- Encloses a hoist's brake and is the fixed track on which the outer handwheel cover turns all round.
- Datum: front face of the 6 mm side plate, on the shaft axis; z forward, mm.
- The side plate is 195.8 x 174.8; the body behind it is 203 x 182, and the part should hide the step.
- M8 screws hold it at (±82, ±72).
- Inside, pawls reach a radius of 68, and their pins z = 24.9.
- A 72 mm brake hub is put in from the front after this part and turns at z = 25.8 to 31.8.
- A plastic ring, bore 141.8 with a 1.5 mm chamfer at the back, turns on it from z = 11.2 to 26.8. A flat ring, 3 thick, keeps that on, with four M4 screws at radius 60.
- The handwheel starts at z = 34.8.
- A slanting hand pull brings up to 510 N.
- 4,000 a year; low weight matters.

One drawn shell can be lid and track together. The crown is 141 mm across, which gives the plastic ring 0.4 mm of play all round and the pawls 1.3 mm inside. A wider step, 169 mm across, forms a shoulder 11 mm above the plate. The crown's top lies at 27 mm, so the ring runs between shoulder and flat ring with 0.2 mm at either side.

The sheet is DC01, 1.2 mm thick. The steps and the skirt stiffen it, and thin sheet keeps the weight down. Every bend has an inside radius of at least 2.4 mm, twice the thickness. That is enough for bending but too tight for drawing, which wants at least four times the thickness, 4.8 mm, or the sheet may tear. So the steps must first be drawn with radii of about 5 mm, and a second stroke in a sizing die then sets them to 2.4 mm.

The skirt is 203 x 182 mm outside and reaches back over the side plate's edge, flush with the body.

A 76 mm hole lets the brake hub through and leaves it 2 mm all round. Four 5.4 mm holes take clinch nuts for the flat ring's screws, since the sheet is too thin to tap.

CAD program (FreeCAD, mm):

```python
"""Brake cover. z = 0 lies 27 mm behind the brief's datum, the side plate's front face."""

import math

import FreeCAD as App
import Part
from FreeCAD import Vector

BODY_W = 203
BODY_H = 182
BODY_CORNER = (97, 87.5)
BODY_R = 8
PLATE_IN, PLATE_T = 21, 6  # z of the side plate's back face, and its thickness
PLATE_OUT = PLATE_IN + PLATE_T
STAY_X = 82
STAY_Y = 72
STAYS = [(x, y) for x in (STAY_X, -STAY_X) for y in (STAY_Y, -STAY_Y)]
SCREW_HOLE = 9
BRAKE_D = 72
BRAKE_COVER_T, BRAKE_COVER_R, RING_D, RING_Z, CROWN_D, CROWN_Z = 1.2, 2.4, 169, 38, 141, 54
SKIRT_Z = PLATE_IN + 0.4  # the brake cover's rim
SUPPORT_SCREWS = [(60, 0), (0, 60), (-60, 0), (0, -60)]
CLINCH_HOLE = 5.4


def body_outline(inset=0):
    """The body's square with bowed sides."""
    x, y = BODY_CORNER
    bow_x, bow_y = BODY_W / 2 - x, BODY_H / 2 - y
    radius_x = (y ** 2 + bow_x ** 2) / (2 * bow_x)
    radius_y = (x ** 2 + bow_y ** 2) / (2 * bow_y)
    centre_x = Vector(BODY_W / 2 - radius_x, 0, 0)
    centre_y = Vector(0, BODY_H / 2 - radius_y, 0)

    # the corner's centre lies BODY_R inside both bowed sides
    a, b = radius_x - BODY_R, radius_y - BODY_R
    direction = centre_y - centre_x
    distance = direction.Length
    direction.normalize()
    along = (a ** 2 - b ** 2 + distance ** 2) / (2 * distance)
    across = math.sqrt(a ** 2 - along ** 2)
    corner = centre_x + direction * along + Vector(-direction.y, direction.x, 0) * across

    # the corner's arc, from the right side to the top side
    start = centre_x + (corner - centre_x).normalize() * (radius_x - inset)
    end = centre_y + (corner - centre_y).normalize() * (radius_y - inset)
    middle = corner + (start + end - corner * 2).normalize() * (BODY_R - inset)

    half = [start, middle, end, Vector(0, BODY_H / 2 - inset, 0)]
    half += [Vector(-p.x, p.y, 0) for p in (end, middle, start)]
    half.append(Vector(-BODY_W / 2 + inset, 0, 0))
    points = half + [p * -1 for p in half] + [start]
    arcs = [Part.Arc(*points[i:i + 3]).toShape() for i in range(0, 16, 2)]
    return Part.Face(Part.Wire(arcs))


def brake_cover_form(inset):
    """The brake cover as a solid plug: its outside, or inset, its inside."""
    face, outer, inner = PLATE_OUT + BRAKE_COVER_T, BRAKE_COVER_R + BRAKE_COVER_T, BRAKE_COVER_R
    face_z, ring_z, crown_z = face - inset, RING_Z - inset, CROWN_Z - inset
    ring_r, crown_r = RING_D / 2 - inset, CROWN_D / 2 - inset

    outline = body_outline(inset)
    outline.translate(Vector(0, 0, SKIRT_Z))
    form = outline.extrude(Vector(0, 0, face_z - SKIRT_Z))
    form = form.makeFillet(outer - inset, [e for e in form.Edges if e.CenterOfMass.z > face_z - 0.01])

    ring = Part.makeCylinder(ring_r, ring_z - face_z, Vector(0, 0, face_z))
    crown = Part.makeCylinder(crown_r, crown_z - ring_z, Vector(0, 0, ring_z))
    form = form.fuse(ring).fuse(crown)

    corners = [(ring_r, face_z, inner + inset), (ring_r, ring_z, outer - inset),
               (crown_r, ring_z, inner + inset), (crown_r, crown_z, outer - inset)]
    for r, z, radius in corners:
        edges = [e for e in form.Edges
                 if isinstance(e.Curve, Part.Circle)
                 and abs(e.Curve.Radius - r) < 0.001
                 and (e.Curve.Center - Vector(0, 0, z)).Length < 0.001]
        form = form.makeFillet(radius, edges)
    return form


cover = brake_cover_form(0).cut(brake_cover_form(BRAKE_COVER_T))

holes = [Part.makeCylinder(BRAKE_D / 2 + 2, CROWN_Z + 1)]
for places, d in ((STAYS, SCREW_HOLE), (SUPPORT_SCREWS, CLINCH_HOLE)):
    for x, y in places:
        holes.append(Part.makeCylinder(d / 2, CROWN_Z + 1, Vector(x, y, 0)))

result = cover.cut(holes)
Part.show(result)
```
